- Passes a coil spring's push to a valve stem that turns 45° at every stroke. The turning must not wind up the spring.
- Datum: the stem's upper shoulder, z = 0 upward. A 6 mm nose stands 3 mm above it and carries a loose 3 mm steel ball, centred at z = 3 mm.
- Spring: 13 mm outside, 0.8 mm wire, 2 to 6 N, lower end at z = 2 mm.
- All of it slides 15 mm in a 16 mm bore, greased.
- The cap must stay level without other guidance and must not touch the stem.
- 200 a year.

Only the ball may join cap and stem, since its contact lies close to the axis and passes almost no torque. The cap is therefore a small hat that hangs over the nose.

Its 7 mm bore clears the nose by 0.5 mm all round. The drill's 140° point leaves the cone that centres the ball, so no extra operation is needed. Under at most 6 N, turned brass is ample, with 1.2 mm above the cone's tip.

The spring stands on a rim at the bottom, 1 mm below the ball's centre, about which the cap can tilt. The push thus hangs below its support, which keeps the cap level. The rim is 14.5 x 1.2 mm: wider than the spring, yet 0.75 mm clear of the bore on each side. It stays 0.8 mm above the stem's shoulder. The 10.5 mm crown centres the spring, whose inside is 11.4 mm.

The model, in build123d:

```python
"""Spring cap. A hat that hangs on the ball: the spring stands on its rim, below the ball's centre, and so keeps it level.

z = 0 is the underside of the rim, 0.8 mm above the stem's shoulder.
"""

from math import radians, sin, tan
from build123d import *

EDGE = 0.5  # broken edge and lead-in
NOSE_H = 3
BALL_D = 3
DRILL_POINT = 140
HAT_D, HAT_H, HAT_BORE, HAT_RIM_D, HAT_RIM_T, HAT_GAP = 10.5, 5, 7, 14.5, 1.2, 0.8
BALL_APEX = BALL_D / 2 / sin(radians(DRILL_POINT / 2))  # from the ball's centre to the point of the cap's cone
HAT_APEX = NOSE_H + BALL_APEX - HAT_GAP
HAT_DEPTH = HAT_APEX - HAT_BORE / 2 / tan(radians(DRILL_POINT / 2))


def half_section(*corners):
    """The half section of a round piece through its (radius, z) corners; a third number chamfers that corner."""
    points = []
    for before, corner, after in zip(corners[-1:] + corners[:-1], corners, corners[1:] + corners[:1]):
        here = Vector(corner[:2])
        points += [here + (Vector(other[:2]) - here).normalized() * corner[2] for other in (before, after)] if len(corner) > 2 else [here]
    with BuildSketch(Plane.XZ) as section:
        with BuildLine():
            Polyline(*points, close=True)
        make_face()
    return section.sketch


with BuildPart() as part:
    revolve(half_section((0, HAT_APEX), (HAT_BORE / 2, HAT_DEPTH), (HAT_BORE / 2, 0), (HAT_RIM_D / 2, 0), (HAT_RIM_D / 2, HAT_RIM_T, EDGE), (HAT_D / 2, HAT_RIM_T), (HAT_D / 2, HAT_H, EDGE), (0, HAT_H)))

result = part.part
```
